This plate closes the first pole of a four-pole busbar adapter, whose conductor feeds from the top bar. Measure from the pole's left face (x), its lower edge (z), and y toward the bars, whose seats lie at y = 12. The housing ends at x = 25.4 and the next pole starts at x = 27.

It must snap into windows at z = 35 to 39 and 75 to 79, in a back wall with its inner face at y = 20.8 and the windows' catching edge at x = 15. It locates the next housing by slots 2 x 10 mm (centres y = 5.6, z = 44 and 84) and a 5.6 mm hole (y = 17.5, z = 91.5), all at least 1 mm deep. Three springs load the top lug's floor (underside z = 120) with 100 N; support its open end. Close the unused contact windows at the three lower bars, and separate the conductor from a 3.6 mm latch spring at x = 12.2, y = 18.7. The top contact's walls end at x = 19.2 and need over 5 mm of lap. Carry the foot, 5 N, by its two slots 4.2 x 1.9 mm (centres y = -32.5 and -17, z = 2.25). Let three 3 mm rivets pass along x, at y = -1.3, z = 126; y = 24.2, z = 125.4; and y = 5.2, z = 4.7. 400 V; 20,000 yearly.

Everything this cover does happens along x, so it is a 1.6 mm plate with ribs and a small hood, injection moulded in PA6-GF30 V0 and drawn that way.

The snap hooks are 1.2 mm thick and 10.4 mm long to the barb. They bend about 0.55 mm on entry: 1.5 x 1.2 x 0.55 / 10.4² = 0.9% strain. A relief behind each barb runs out through the plate, so the barb needs no slide.

Spigots 4 mm long enter the upper lugs. The top one lies under the sprung floor and carries its open end. Ribs about 1.5 mm thick shut the three unused windows, and two more wall off the latch spring.

At the top, a cap reaches in to x = 13.5 and laps the contact's walls by 5.7 mm. Two keys, 4 mm wide and 3 mm long, carry the foot. Pilots 0.8 mm high, with 0.1 mm of play a side in the slots, line up the next pole.

CAD program (CadQuery, mm):

```python
"""Cover L1."""

import math

import cadquery as cq

POLES, PITCH = 4, 27                            # breaker poles of 1.5 modules, DIN 43880
WALL = 1.5
RIB = 1.2
COVER_T = 1.6
DRAFT, PLAY, FIT, ROOT = 0.5, 0.25, 0.1, 0.6    # FIT: the play of what locates; ROOT: the radius of moulded inside corners
MID, SPLIT = PITCH / 2, PITCH - COVER_T
BAR_PITCH = 40
BAR_W = 12
LEVELS = [i * BAR_PITCH for i in range(POLES)]  # the heights of a lug and its contact count from its level
HEAD = LEVELS[-1]
SEAT_Y, SEAT_TOP, LUG_Y, LUG_TOP = 12, 31, 22.3, 16
BAR_Z, LUG_BOTTOM = SEAT_TOP - BAR_W, SEAT_TOP - BAR_PITCH
RAMP_Y, RAMP_H, WAIST_Y, WAIST_Z = 17, 2.5, 20.4, (2, 7)
HEAD_Y = 28.5
HEAD_CHIN = (21.5, 112.6)
RIM_Y, UPPER_RIM_Y, RIM_TOP, RIB_PROUD = -1.5, -0.6, 108.5, 0.7
EAR_TOP = 11.2
COVER_EAR = 5
TOWER_W, TOWER_Y, TOWER_BACK, TOWER_Z, TOWER_TOP, TOWER_R = 13.5, -7.2, 1.8, 119.3, 151.2, 2.5
TOWER_SLOPE = [(SEAT_Y, 142.2), (6, 145), (1.2, 147.8)]
TOWER_PIP = [(1.2, 149), (-1.8, 150.4), (-2.3, 153.6), (-4, 153.6), (-4, TOWER_TOP)]
HOOD_X, HOOD_Y, HOOD_Z, HOOD_TOP, HOOD_BROW = 14.2, -25, 122.3, 131, (-22.4, 129.8)
PIVOT, HEAD_RIVET, FOOT_RIVET = (-1.3, 126), (24.2, 125.4), (5.2, 4.7)
RIVETS = [PIVOT, HEAD_RIVET, FOOT_RIVET]
BORE_D = 5.6
LUG_HOLE = (17.5, 91.5)
SLOT_Y = (4.6, 6.6)
SLOT_Z = (-1, 9)
RIVET_HOLE = 3.6
SLEEVE_D = 5.6
COVER_BORE = 0.6
SNAP_X, SNAP_Z, SNAP_NOSE, PILOT_L = 15, (-4.8, -1.3), 2.5, 0.8     # the cover's hooks in the middle lugs, and its pilots
STRIP_T = 2.66
BLADE_W = 8
RUN_W = 13
RUN_Y = 3.2
LEG_Z = 4.7
BEND_R = 2.2
STRIP_PLAY = 0.4
EDGE_X = MID + BLADE_W / 2
FINGER_T = 3.04
FINGER_PITCH = 4.8
KNUCKLE = (RUN_Y + STRIP_T + BEND_R, 16.1)
CONTACT_X = EDGE_X - RUN_W / 2
LIP_Y = 19.5
LIP_Z = LUG_TOP - WALL
WINDOW_HALF = FINGER_PITCH + FINGER_T / 2 + PLAY
CARRIER_R = 3.2
CARRIER_HALF, ANVIL_TOP = FINGER_PITCH + CARRIER_R + 2 * FIT, KNUCKLE[1] + BEND_R + STRIP_T + STRIP_PLAY
CAP_X, CAP_Z, ROOF_Z = CONTACT_X + CARRIER_HALF, HOOD_TOP - WALL, HEAD + ANVIL_TOP + RIB    # the top contact's walls end in the cover's cap
SADDLE_Y = (18.7, 20.55)
BARB = 0.7
FOOT_Y = -44.3
FOOT_BACK = -13
FOOT_H = 8
KEY_Y, KEY_W, KEY_Z = (-34.5, -19), 4, (1.4, 3.1)
RIDGE = 1.1
LATCH_AT = (12.2, 18.7)
LATCH_SPRING = dict(wire=0.45, outer=3.6, active_coils=9, free_length=13.8, fitted_length=10.8)
LATCH_ROOM = LATCH_SPRING["outer"] / 2 + PLAY


def outline(*corners):
    """A polygon; a third number rounds its corner."""
    wire = cq.Wire.makePolygon([cq.Vector(c[0], c[1], 0) for c in corners], close=True)
    shape = cq.Sketch().face(wire)
    for u, v, radius in (c for c in corners if len(c) == 3):
        shape = shape.reset().vertices(cq.selectors.NearestToPointSelector((u, v, 0))).fillet(radius)
    return shape.reset()


def span(u0, u1, v0, v1, *radius):
    return outline((u0, v0, *radius), (u1, v0, *radius), (u1, v1, *radius), (u0, v1, *radius))


def sideways(x0, x1, *sketches):
    """Prisms that have their full size at x0 and narrow by the draft."""
    return cq.Workplane("YZ", origin=(x0, 0, 0)).placeSketch(*sketches).extrude(x1 - x0, taper=DRAFT)


def discs(x0, x1, d, *centres):
    """Round pegs that have their full size at x0 and narrow by the draft."""
    depth = abs(x1 - x0)
    way = cq.Vector((x1 - x0) / depth, 0, 0)
    end = d / 2 - depth * math.tan(math.radians(DRAFT))
    return cq.Workplane("YZ").newObject(
        [cq.Solid.makeCone(d / 2, end, depth, cq.Vector(x0, y, z), way) for y, z in centres])


def back_profile():
    """The back of a pole from its foot to its head: three bar seats between lugs with a lead-in underneath."""
    corners = [(LUG_Y, 0), (LUG_Y, LUG_TOP, 1), (SEAT_Y, LUG_TOP, ROOT)]
    low, high = WAIST_Z
    lug = [(SEAT_Y, LUG_BOTTOM), (RAMP_Y, LUG_BOTTOM), (LUG_Y, LUG_BOTTOM + RAMP_H, 1.5), (LUG_Y, low - 0.7), (WAIST_Y, low),
           (WAIST_Y, high), (LUG_Y, high + 0.7), (LUG_Y, LUG_TOP, 1.5), (SEAT_Y, LUG_TOP, ROOT)]
    for level in LEVELS[1:-1]:
        corners += [(y, z + level, *r) for y, z, *r in lug]
    return corners + [(SEAT_Y, HEAD + LUG_BOTTOM), (RAMP_Y, HEAD + LUG_BOTTOM), (*HEAD_CHIN, 4), (HEAD_Y, HOOD_Z, 3)]


def side_slots(play=0):
    return [span(SLOT_Y[0] + play, SLOT_Y[1] - play, z + SLOT_Z[0] + play, z + SLOT_Z[1] - play, ROOT) for z in LEVELS[1:-1]]


def hood_room():
    back, (brow_y, brow_z) = PIVOT[0] - SLEEVE_D / 2 - PLAY, HOOD_BROW
    return sideways(HOOD_X, SPLIT, outline((HOOD_Y + 2, HOOD_Z + WALL, ROOT), (back, HOOD_Z + WALL, ROOT),
                                           (back, CAP_Z - PLAY, ROOT), (brow_y + 1, brow_z - WALL, ROOT)))


def snap_reliefs():
    # Behind each hook's barb, out through the plate's edge
    return sideways(PITCH, SNAP_X, *[span(LUG_Y - WALL - PLAY, HEAD_Y, z + SNAP_Z[0] - PLAY, z + SNAP_Z[1] + PLAY) for z in LEVELS[1:-1]])


def snap_hooks():
    back, tip = LUG_Y - WALL - PLAY, SNAP_X - SNAP_NOSE
    front, barb = back - RIB, back + BARB + FIT
    lead = cq.Workplane("XY").polyline([(tip, back - FIT), (SNAP_X - 0.5, barb), (tip, barb)]).close().extrude(HEAD)
    return sideways(SPLIT, tip, *[span(front, barb, z + SNAP_Z[0], z + SNAP_Z[1]) for z in LEVELS[1:-1]]).cut(lead)


def spigots():
    # A spigot in each lug but the lowest locates the cover and carries the open end of the springs' floor
    sill, tip = LUG_BOTTOM + WALL + FIT / 2, SPLIT - KEY_W
    flare = KEY_W * math.tan(math.radians(DRAFT))       # the hollow is widest at the tip
    solid = sideways(SPLIT, tip, *[span(SEAT_Y + FIT, RAMP_Y, z + sill, z - FIT / 2, ROOT) for z in LEVELS[1:]])
    hollow = sideways(tip, SPLIT, *[span(SEAT_Y + FIT + RIB - flare, LUG_Y, z + sill + RIB - flare, z - RIB + flare, ROOT + flare)
                                    for z in LEVELS[1:]])
    return solid.cut(hollow)


inner, rib_y, upper_y, back = SEAT_Y - WALL, RIM_Y - RIB_PROUD, UPPER_RIM_Y - RIB_PROUD, TOWER_BACK - PLAY
lid_z, deck, strip, notch = CAP_Z + PLAY, HOOD_TOP - WALL / 2, FOOT_H - 0.1, HEAD + LUG_TOP
cap_top = ROOF_Z + PLAY + RIB

cover = cq.Workplane("YZ", origin=(SPLIT, 0, 0)).placeSketch(outline(
    (FOOT_Y, 0), *back_profile(), (HEAD_Y, notch, 1), (inner, notch), (inner, deck), (upper_y, deck), (upper_y, RIM_TOP + 1), (rib_y, RIM_TOP),
    (rib_y, EAR_TOP + 1, 3), (FOOT_BACK, FOOT_H + 1.5), (FOOT_BACK - 0.5, EAR_TOP, 0.8), (FOOT_BACK - COVER_EAR, EAR_TOP, 1.5),
    (FOOT_BACK - COVER_EAR - 1, strip), (FOOT_Y, strip))).extrude(COVER_T)

cover = (
    cover
    .union(sideways(HOOD_X, PITCH, outline((HOOD_Y, HOOD_Z, 1), (0, HOOD_Z), (back, deck), (back, HOOD_TOP), (*HOOD_BROW, 1))))
    .union(sideways(SPLIT, HOOD_X, span(upper_y, back, TOWER_Z + PLAY, deck)))
    .cut(hood_room())
)

# Lid on the tower; a cap that laps the top contact's walls by 5.7, for creepage; deck and wall beside it
# The lid's two slopes meet in a hollow at the fold, so each runs on into the other's half
fold_z, crest_y, crest_z = TOWER_SLOPE[2][1] - 2 * PLAY, TOWER_PIP[-1][0], TOWER_TOP - PLAY
lid_front = outline((TOWER_Y + PLAY, lid_z), (back, lid_z), (2 * back - crest_y, 2 * fold_z - crest_z),
                    (crest_y, crest_z), (TOWER_Y + PLAY, crest_z, TOWER_R))
lid_back = outline((TOWER_Y + PLAY, lid_z), (back, lid_z), (inner, ROOF_Z),
                   (back + (back - inner) / 2, fold_z + (fold_z - ROOF_Z) / 2))
cap = outline((back - RIB, lid_z), (SEAT_Y, lid_z), TOWER_SLOPE[0], (SEAT_Y - 1, cap_top), (back - RIB, cap_top, RIB))
cap_room = span(TOWER_BACK - PLAY, RAMP_Y, CAP_Z, ROOF_Z + PLAY)
cap_deck = (
    cq.Workplane("XZ")
    .polyline([(CAP_X, lid_z), (PITCH, lid_z - 0.1), (PITCH, lid_z + 1), (CAP_X, lid_z + 1.1)]).close()
    .extrude(-inner)
)
cover = (
    cover
    .union(sideways(TOWER_W, TOWER_W + WALL, lid_front))
    .union(sideways(TOWER_W, TOWER_W + WALL, lid_back))
    .union(sideways(TOWER_W, CAP_X + RIB, cap))
    .cut(sideways(TOWER_W, CAP_X, cap_room))
    .union(cap_deck)
    .union(sideways(CAP_X, PITCH, span(inner - PLAY, SEAT_Y, lid_z, notch + PLAY)))
    .union(sideways(SPLIT, CAP_X, span(inner, SEAT_Y + PLAY, lid_z - FIT, notch)))       # inside the plate, the wall drafts toward the core
)

# Ribs keep carrier, fingers and conductor in place, and shut the three windows that this pole doesn't use
shut = CONTACT_X - WINDOW_HALF + PLAY
cover = (
    cover
    .union(sideways(SPLIT, EDGE_X + PLAY, *[span(RUN_Y, RUN_Y + WALL, z - 2, z + WALL + 2) for z in LEVELS[1:]]))
    .union(sideways(SPLIT, CAP_X, span(inner, SEAT_Y + PLAY, HEAD + 2, HEAD + LUG_TOP)))
    .union(sideways(SPLIT, shut, *[span(inner, LIP_Y - PLAY if z else RAMP_Y, z + LIP_Z, z + LUG_TOP) for z in LEVELS[:-1]]))
    .union(sideways(SPLIT, CONTACT_X + WINDOW_HALF, span(inner, LIP_Y - PLAY, HEAD + LIP_Z, HEAD + LUG_TOP)))
    .union(sideways(SPLIT, shut, *[span(inner, SEAT_Y - FIT, z + LIP_Z + PLAY, z + BAR_Z) for z in LEVELS[:-1]]))
)

# two walls of the latch spring's shaft
shaft = LATCH_AT[1] - LATCH_ROOM
cover = (
    cover
    .union(sideways(SPLIT, shut, span(shaft - WALL, shaft, WALL + RIDGE + PLAY, LUG_TOP - PLAY)))
    .union(sideways(SPLIT, LATCH_AT[0] + LATCH_ROOM, span(shaft - WALL, SADDLE_Y[0] - PLAY, WALL + RIDGE + PLAY, LEG_Z)))
)

cover = (
    cover
    .union(spigots())
    .union(snap_hooks())
    .union(sideways(SPLIT, SPLIT - 2 * WALL, *[span(y, y + KEY_W, *KEY_Z, ROOT) for y in KEY_Y]))        # two keys carry the foot
    .cut(snap_reliefs())
    # pilots in the next body's slots and lug hole
    .union(sideways(PITCH, PITCH + PILOT_L, *side_slots(FIT)))
    .union(discs(PITCH, PITCH + PILOT_L, BORE_D - FIT, LUG_HOLE))
    .cut(discs(TOWER_W, PITCH, RIVET_HOLE, *RIVETS))
    .cut(discs(PITCH, PITCH - COVER_BORE, BORE_D, *RIVETS))
)

result = cover
```
